Under a drone's nose a sprung metal landing bow is screwed up against a plywood plate, through a cut-out in the belly. Design the piece that fills this cut-out and seats the bow. From the plate's underside at the middle of the cut-out, the belly's surface lies 13 mm down and curves up to the plate's level about 57 mm to each side. The cut-out is 68 mm long fore and aft; seen from the side, its upper corners have a 10.5 mm radius. The bow is 42 mm wide and 8 mm thick, runs across, and has its top face 4 mm down. It is flat for 42 mm to each side of the middle, then bends down. Its M4 screws stand 11 mm aft at 34 mm either side, and 11 mm forward at 20 mm either side. A hard landing pushes the bow up with 1.9 kN. Rain and sun; 150 a year.

The piece must carry compression and also continue the belly's curve. Printing makes both in one go without a tool. I use ASA for the sun and print it solid because the bow bears on it.

A channel 42.6 mm wide crosses the block and leaves 0.3 mm beside each edge of the bow. Above the channel 4 mm of plastic remains. Spread over the bow's flat seat of 84 x 42 mm, 1.9 kN is about 0.5 MPa; it will be higher near the bends, where the bow pries.

Fore and aft of the channel stand cheeks about 12.6 mm thick, flush with the belly. They close the cut-out and give the skin's edge something to bond to. Four 4.5 mm holes pass the screws. The edges along the skin are rounded by 0.4 mm, so they don't run out to a feather.

The part in FreeCAD (millimetres):

```python
"""Front belly block, in the aircraft's coordinates: x forward, y to the left, z up.

The plate's underside at the middle of the cut-out is at (757, 0, -154).
"""

import math

import FreeCAD as App
import Part
from FreeCAD import Vector

GLUE = 0.15  # bond line between a skin and its frame
CLEAR = {2: 2.4, 2.2: 2.5, 2.5: 2.9, 2.9: 3.2, 3: 3.4, 4: 4.5, 5: 5.5}  # clearance holes by screw size
HULL = [  # x, half width, bottom, top, chine height, fullness above, fullness below, lean at the chine
    (0, 40, -59, 32, -13, 2.3, 2.4, 0),
    (48, 51, -81, 36, -13, 2.3, 2.5, 0),
    (112, 64, -106, 41, -13, 2.3, 2.6, 0),
    (175, 76, -125, 45, -13, 2.3, 2.7, 0.02),
    (240, 86, -138, 47, -13, 2.4, 2.8, 0.03),
    (300, 93, -148, 50, -13, 2.5, 2.9, 0.04),
    (400, 101, -156, 58, -14, 2.6, 2.9, 0.04),
    (555, 106, -162, 65, -15, 2.6, 2.9, 0.04),
    (670, 106, -165, 68, -17, 2.4, 2.9, 0.04),
    (750, 106, -167, 72, -18, 2.3, 2.9, 0.04),
    (815, 105, -168, 77, -20, 2.2, 2.9, 0.05),
    (875, 102, -169, 78, -24, 2.2, 2.9, 0.06),
    (943, 96, -168, 69, -30, 2.2, 2.9, 0.08),
    (1007, 86, -165, 52, -37, 2.2, 2.8, 0.1),
    (1070, 71, -156, 25, -46, 2.2, 2.6, 0.14),
    (1127, 51, -138, -10, -59, 2.1, 2.4, 0.18),
    (1166, 29, -117, -40, -72, 2, 2.2, 0.16),
    (1183, 16, -103, -61, -80, 2, 2.1, 0.08),
    (1192, 8, -93, -77, -85, 2, 2, 0),
]
KEEL_DRAFT = 0.05  # the belly rises from its seam, so that each half leaves its tool
TRIM_R = 10.5  # corners of the openings that are routed from the side
BOW_W = 42
BOW = (757, -158)  # x, and z of the bow's top
BOW_SCREWS = [(x, way * y) for x, y in ((-11, 34), (11, 20)) for way in (1, -1)]  # staggered, so that no section has two holes
BLOCK_T = 4  # a belly block over its bow
NOTCH = (723, 791)  # belly cut-out for the block, from and to


def row_at(rows, x):
    """A table's sizes at x, on curves that pass through its rows and never overshoot them."""
    k = max(j for j, row in enumerate(rows) if row[0] <= x)
    step = rows[k + 1][0] - rows[k][0]
    t = (x - rows[k][0]) / step

    def rate(j, i):
        return (rows[j + 1][i] - rows[j][i]) / (rows[j + 1][0] - rows[j][0])

    def slope(j, i):
        p, q = rate(max(j - 1, 0), i), rate(min(j, len(rows) - 2), i)
        return 2 * p * q / (p + q) if p * q > 0 else 0

    return [
        (1 + 2 * t) * (1 - t) ** 2 * rows[k][i] + t * t * (3 - 2 * t) * rows[k + 1][i]
        + step * t * (1 - t) * ((1 - t) * slope(k, i) - t * slope(k + 1, i))
        for i in range(1, len(rows[0]))
    ]


def quarter(section, count=10):
    """Points (y, z) from the chine to the keel."""
    half, bottom, top, mid, above, power, lean = section
    points = []
    for k in range(count + 1):
        c, s = abs(math.cos(k * math.pi / 2 / count)), math.sin(k * math.pi / 2 / count)
        r = (c**power + s**power) ** (-1 / power)
        points.append((half * r * c * (1 - lean * r * s), mid + (bottom - mid + KEEL_DRAFT * half * r * c) * r * s))
    return points


def curve(points):
    spline = Part.BSplineCurve()
    spline.interpolate(Points=points, Parameters=[float(k) for k in range(len(points))])
    return spline.toShape()


def belly_section(x):
    """The outline below the chines; the keel is a crease between two curves."""
    side = quarter(row_at(HULL, x))
    left = [Vector(x, y, z) for y, z in side]
    right = [Vector(x, -y, z) for y, z in side[::-1]]
    return Part.Wire([curve(left), curve(right), Part.LineSegment(right[-1], left[0]).toShape()])


def belly_notch(first, last, top, shrink=0):
    notch = Part.makeBox(last - first - 2 * shrink, 240, 70, Vector(first + shrink, -120, top - shrink - 70))
    corners = [e for e in notch.Edges if e.BoundBox.YLength > 200 and e.CenterOfMass.z > top - shrink - 1]
    return notch.makeFillet(TRIM_R - shrink, corners)


def belly_piece(first, last, top):
    """What fills a cut-out in the belly, flush with the skin."""
    # the stretch of hull around the cut-out
    belly = Part.makeLoft([belly_section(x) for x in range(first - 41, last + 42, 15)], True)
    block = belly_notch(first, last, top, GLUE / 3).common(belly).Solids[0]
    skin = [f for f in block.Faces if isinstance(f.Surface, Part.BSplineSurface)]
    rim = [e for f in skin for e in f.Edges if abs(e.CenterOfMass.y) > 1]
    return block.makeFillet(0.4, rim)  # no feather edge


x, z = BOW
block = belly_piece(*NOTCH, z + BLOCK_T)

# the bow's channel
channel = Part.makeBox(BOW_W + 0.6, 300, 40, Vector(x - (BOW_W + 0.6) / 2, -150, z - 40))
block = block.cut(channel)

for dx, y in BOW_SCREWS:
    block = block.cut(Part.makeCylinder(CLEAR[4] / 2, 20, Vector(x + dx, y, z - 10)))

result = block
Part.show(result)
```
